Carried in a coupler's plunger, this pin presses open the valve core of a car's refrigerant port and is then lifted 1.8 mm off its own seat by the port's rim. From the plunger's lower end upward, a 4.7 mm mouth narrows at 1.2 to a 4.2 mm bore that runs to 5.3 and opens as a 60 degree seat to 5.6 mm at 6.5, inside a 6.5 mm chamber; a spring, 3.8 mm inside, pushes the pin down from 15.7 with 16 N, and a 3.5 mm guide hole goes on to 20.5. A 1.5x10 mm cross pin must meet the port's rim when the tip is 10.5 mm past it, and lies 2.0 mm below the plunger when shut; a 2x1.3 mm O-ring must seal 34 bar on the seat and stay on while it opens, with 7 mm² free for gas, in 20,000 pins a year.

Sealing and guiding surfaces must share one axis, so the pin is turned from C360 brass with cone, groove, lobes and nose in one chucking.

The head's cone lands on the seat metal to metal, which fixes the O-ring's squeeze at about 17 percent whatever the pressure. The ring sits under the head in a groove 2.1 mm across and 1.4 mm wide. Below it a 4.1 mm bead backs three quarters of the cord, so that gas cannot blow the ring off as the valve opens.

Three lobes guide the pin in the 4.2 mm bore, and the flats between them leave 7.1 mm² for gas. A 3.3 mm tail guides the other end and centres the spring.

The nose is 2.5 mm. Round the cross hole it swells to a 3.4 mm boss, which leaves 0.95 mm of brass on each side. The hole's centre is 11.25 mm from the tip, so the cross pin's underside is at 10.5 mm.

CAD program (CadQuery, mm):

```python
"""Valve pin, upward from its tip at z = 0. With the valve shut, the plunger's lower end is at z = 14.

PORT_TIP_Z, PIN_Z, CROSS_PIN_TOP and PLUNGER_Z are heights above the coupler's mouth instead.
"""

from math import cos, pi, radians, tan
import cadquery as cq

PLAY = 0.1
EDGE = 0.3
LIFT, LIFT_MAX = 1.8, 2  # of the valve pin on a port, and to its stop
PORT_TIP_Z = 12.5
CORE_PRESSED = 10.5  # its valve core rests 8.3 to 9.3 deep, and is pressed to this depth
RETAINER_L = 6.5
SEAT_D, SEAT_ANGLE = 4.2, 60
CROSS_PIN_D = 1.5
PIN_Z, CROSS_PIN_Z = PORT_TIP_Z - CORE_PRESSED - LIFT, CORE_PRESSED + CROSS_PIN_D / 2
CROSS_PIN_TOP = PIN_Z + CORE_PRESSED + CROSS_PIN_D
PLUNGER_Z = CROSS_PIN_TOP + LIFT_MAX
GUIDE_D = 3.5
PIN_L, NOSE_D, BOSS_D, BOSS_L, WAIST_D, TAIL_D = 32, 2.5, 3.4, 3, 2.2, GUIDE_D - 2 * PLAY
BOSS_FROM, BOSS_TO = CROSS_PIN_Z - BOSS_L / 2, CROSS_PIN_Z + BOSS_L / 2
NOSE_TO, WAIST_FROM = BOSS_FROM - (BOSS_D - NOSE_D), BOSS_TO + (BOSS_D - WAIST_D)
LOBES, LOBE_D, LOBE_FLAT, LOBE_FROM, LOBE_TO = 3, SEAT_D - PLAY, 1.15, 15.3, 16.3
LOBE_RAMP = (LOBE_D - WAIST_D) / 2
HEAD_D, HEAD_FOOT, HEAD_Z, HEAD_TO = 5.6, 5.1, PLUNGER_Z + RETAINER_L - PIN_Z, 21.2
HEAD_FROM = HEAD_Z - (HEAD_D - HEAD_FOOT) / 2 / tan(radians(SEAT_ANGLE / 2))
SEAL_GROOVE_D, SEAL_GROOVE_W, BEAD_D, BEAD_L = 2.1, 1.4, LOBE_D, 0.25
BEAD_TO = HEAD_FROM - SEAL_GROOVE_W
BEAD_FROM = BEAD_TO - BEAD_L
WAIST_TO = BEAD_FROM - (BEAD_D - WAIST_D) / 2


def turned(*corners):
    """Revolves an outline of (diameter, z) corners that is closed along the axis."""
    outline = [(0, corners[0][1]), *[(d / 2, z) for d, z in corners], (0, corners[-1][1])]
    return cq.Workplane("XZ").polyline(outline).close().revolve(360, (0, 0, 0), (0, 1, 0))


pin = turned(
    (NOSE_D, 0), (NOSE_D, NOSE_TO), (BOSS_D, BOSS_FROM), (BOSS_D, BOSS_TO), (WAIST_D, WAIST_FROM),
    (WAIST_D, LOBE_FROM - LOBE_RAMP), (LOBE_D, LOBE_FROM), (LOBE_D, LOBE_TO), (WAIST_D, LOBE_TO + LOBE_RAMP),
    (WAIST_D, WAIST_TO), (BEAD_D, BEAD_FROM), (BEAD_D, BEAD_TO),
    (SEAL_GROOVE_D, BEAD_TO), (SEAL_GROOVE_D, HEAD_FROM),
    (HEAD_FOOT, HEAD_FROM), (HEAD_D, HEAD_Z), (HEAD_D, HEAD_TO),
    (TAIL_D, HEAD_TO), (TAIL_D, PIN_L),
)
pin = pin.faces("<Z or >Z").edges().chamfer(EDGE)

lobe_flats = (
    cq.Workplane("XY", origin=(0, 0, WAIST_FROM))
    .circle(HEAD_D / 2)
    .polygon(LOBES, 2 * LOBE_FLAT / cos(pi / LOBES))
    .extrude(WAIST_TO - WAIST_FROM)
)
cross_hole = (
    cq.Workplane("YZ", origin=(0, 0, CROSS_PIN_Z))
    .circle(CROSS_PIN_D / 2)
    .extrude(BOSS_D, both=True)
)

result = pin.cut(lobe_flats).cut(cross_hole)
```
